Background: a drone's main landing gear is one bent spring, bolted up under the keel. The pod's thin plastic belly lies between them and must not be squeezed. This part fills the gap.

Requirements, with z up from the belly's outside at the centre line:

- Keel underside at z 7.
- The belly skin is 1.3 thick and can have an opening here. It rises 3° to each side.
- The spring is 100 wide fore and aft. Its top is flat to 52 each side of the centre line, then bends down.
- Four M6 bolts pass through, 56 apart fore and aft and 44 across. The keel's holes are 8 mm, the spring's 6.6 mm.
- Two-wheel landings press upward with 2,900 N. On one wheel the spring rocks onto one side edge with about 10 kN.
- Wet grass and spilled petrol.
- 40 a year.

The piece works in compression, so a plain block of sheet will do. I choose 9 mm birch plywood, laser-cut and varnished. From the keel it reaches 2 mm below the belly, so the spring bears on wood and never touches the plastic.

Fore and aft it is 102 mm, just over the spring's width. Across it is 84 mm. That ends 10 mm inside the spring's flat, so the bend doesn't ride on its edge, yet it still gives the bolts a long lever when one wheel lands first.

In that case 10 kN on a strip of 100 x 20 mm is about 5 MPa. The edge may bruise, and a drop test should show whether it does.

The four holes are 8 mm, as in the keel, so the spring's closer holes do the locating. The corners have a 5 mm radius.

The part in build123d (millimetres):

```python
"""Gear plate. It lies between the keel and the spring. x is fore and aft; z = 0 is its underside, 2 mm below the belly's outside."""

from build123d import *

THICK_PLY = 9
BOW_BOLTS = (56, 44)
GEAR_PLATE = (102, 84)
GEAR_HOLE = 8
SIDES = (-1, 1)


def plate(sketch, thickness):
    with BuildPart() as part:
        extrude(sketch, amount=thickness, dir=(0, 0, 1))
    return part.part


def cut_holes(d, *points):
    with Locations(*points):
        Circle(d / 2, mode=Mode.SUBTRACT)


BOW_POINTS = [(i * BOW_BOLTS[0] / 2, j * BOW_BOLTS[1] / 2) for i in SIDES for j in SIDES]

with BuildSketch() as shape:
    RectangleRounded(*GEAR_PLATE, 5)
    cut_holes(GEAR_HOLE, *BOW_POINTS)

result = plate(shape.sketch, THICK_PLY)
```
